- Holds a small vacuum pad in its pocket on a wafer blade, seals the joint and carries static charge from pad to blade.
- Datum: the pocket's axis and floor.
- Below: a flat, bare aluminium floor 7.2 mm across with a 1.5 mm air hole in the centre.
- Above: the pad's flat seat, 6.6 mm across, with a 1.2 mm bore. The seat must lie 0.1 mm above the floor.
- Air passes through the middle at up to 83 kPa below ambient.
- The pad must come out again when it is prised from its edge.
- Up to 80 °C; isopropanol wipes.
- 600 a year, three to a blade.

One piece has to stick, seal and conduct within 0.1 mm. A double-sided film with a metallised polyester carrier in conductive acrylic adhesive does all three, and it lets go when a pick lifts the pad's edge. It must be a grade that conducts through its thickness: a plain polyester carrier would insulate the pad from the blade, whatever the adhesive. Liquid glue would not set the height and could run into the air hole.

The ring is 6.5 mm outside, just within the 6.6 mm seat, so no sticky edge shows when it is centred. Its 2 mm hole clears the 1.5 mm air hole by 0.25 mm all round, which allows for small errors in placing. Round it is a sealing band 2.25 mm wide.

It is laser cut between its liners, which needs no cutting die.

CAD program (build123d, mm):

```python
"""Pad tape. Conductive double-sided film that holds a pad, earths it and seals its seat."""

from build123d import *

TAPE_D, TAPE_BORE, TAPE_T = 6.5, 2, 0.1

with BuildPart() as tape:
    with BuildSketch():
        Circle(TAPE_D / 2)
        Circle(TAPE_BORE / 2, mode=Mode.SUBTRACT)
    extrude(amount=TAPE_T)

result = tape.part
```
